- Closes the back of a robot joint's motor case. It holds the rotor's rear bearing and carries the brake.
- Datum: the motor's axis and the case's rear end (z = 0, + to the rear).
- Case: bore Ø70.4, outside Ø74.4, with three radial M2.5 screws at z = −3.7, at 60°, 180° and 300°. The whole must pass a throat of Ø74.8.
- Windings end at z = −7.5.
- Bearing: Ø23 x 4, from z = −6.5, with a wave spring behind it that fills 1.5. The shaft behind is Ø17.
- Brake: Ø56, front face at z = 0.5, three M2.5 screws on Ø40 at 0°, 120° and 240°, 1.1 Nm.
- Three motor wires of Ø1.3 leave along the axis, at radius 34.4 and −16°.
- The bearing must be centred within hundredths, for the gear's sake.
- 1,200 a year.

Centring decides the process. The Ø70.38 spigot and the Ø23.01 bearing seat are turned in one chucking from 6061 bar, to js6 and JS6. The spigot has 0.01 a side in the case and the bearing 0.005, so the bearing can slide under its spring.

The spigot is 6.5 long, ends 1 mm short of the windings and takes the three radial screws. A Ø74 rim stops it on the case's end and still passes the throat.

Behind the spring a 1.5 web remains, with an Ø18 hole for the shaft. On its back, a recess 1 deep centres the brake. The brake's 1.1 Nm puts only 1.1 / 0.02 / 3 = 18 N on each screw, so M2.5 threads in aluminium are enough.

A notch 6 wide, cut in from the edge, lets the wires out inside the case's diameter. The wired motor can then be slid through the throat as one unit.

CAD program (OpenSCAD, mm):

```openscad
// Large rear plate. z runs to the rear as in the brief, but the case's rear end lies at z = 44.5.

$fn = 96;
eps = 0.1;

stator_d = 70;  // the ring gear has the same diameter
brake_d = 56;

SLIP = 0.035;
LEAD = 0.4;
PILOT = 0.01;  // clearance a side at pilots
CLOSE_PILOT = 0.005;  // and at the seat of the rear bearing
CASE_WALL = 2.2;
PLATE_AT = 38;
REAR_STEP = 0.2;
REAR_BEARING_AT = 38;
CASE_END = 44.5;
BRAKE_AT = 45;
BRAKE_PILOT = 1;
LEAD_NOTCH = 6;
LEAD_ANGLE = -16;
REAR_BEARING = [17, 23, 4];
WAVE_SPRING = 1.5;
POST_PCD = 40;
THREAD = 2.5;
PITCH = 0.45;
DRILL_POINT = 0.3;  // length of a 118 degree point over its diameter

case_r = stator_d / 2 + CASE_WALL;
lead_r = stator_d / 2 - 0.6;  // where the motor's wires pass the rear plate and the brake
top = BRAKE_AT + BRAKE_PILOT;


// A tapped hole that enters against z; depth is that of the full thread.
module tapped(thread, depth, pitch = PITCH) {
    d = thread - pitch;
    drilled = depth + 2 * pitch;
    rotate_extrude()
        polygon([
            [0, 0.3],
            [0, -drilled - DRILL_POINT * d],
            [d / 2, -drilled],
            [d / 2, -depth],
            [thread / 2, -depth],
            [thread / 2, 0.3]
        ]);
}

module rear_plate_section() {
    spigot = stator_d / 2 + REAR_STEP - PILOT;
    seat = REAR_BEARING[1] / 2 + CLOSE_PILOT;
    bearing_floor = REAR_BEARING_AT + REAR_BEARING[2] + WAVE_SPRING;
    brake = brake_d / 2 + SLIP;
    rim = case_r - 0.2;
    chamfer = 0.3;
    polygon([
        [9, bearing_floor],
        [seat, bearing_floor],
        [seat, PLATE_AT + LEAD],
        [seat + LEAD, PLATE_AT],
        [spigot - LEAD, PLATE_AT],
        [spigot, PLATE_AT + LEAD],
        [spigot, CASE_END],
        [rim, CASE_END],
        [rim, top - chamfer],
        [rim - chamfer, top],
        [brake + chamfer, top],
        [brake, top - chamfer],
        [brake, BRAKE_AT],
        [9, BRAKE_AT]
    ]);
}

// The motor's wires leave along the axis through this notch, inside the case's diameter, and so pass the housing's throat with the module.
module lead_notch() {
    rotate(LEAD_ANGLE)
        hull()
            for (x = [lead_r, lead_r + LEAD_NOTCH])
                translate([x, 0]) circle(d = LEAD_NOTCH);
}

module rear_plate_holes() {
    // plate screws, from the side
    for (k = [0:2])
        rotate(60 + 120 * k)
            translate([stator_d / 2 + REAR_STEP, 0, PLATE_AT + 2.8])
                rotate([0, 90, 0])
                    tapped(THREAD, 7);

    // brake posts
    for (k = [0:2])
        rotate(120 * k)
            translate([POST_PCD / 2, 0, BRAKE_AT])
                tapped(THREAD, BRAKE_AT - PLATE_AT + 1);
}

difference() {
    rotate_extrude($fn = 192) rear_plate_section();
    translate([0, 0, PLATE_AT - eps])
        linear_extrude(top - PLATE_AT + 2 * eps) lead_notch();
    rear_plate_holes();
}
```
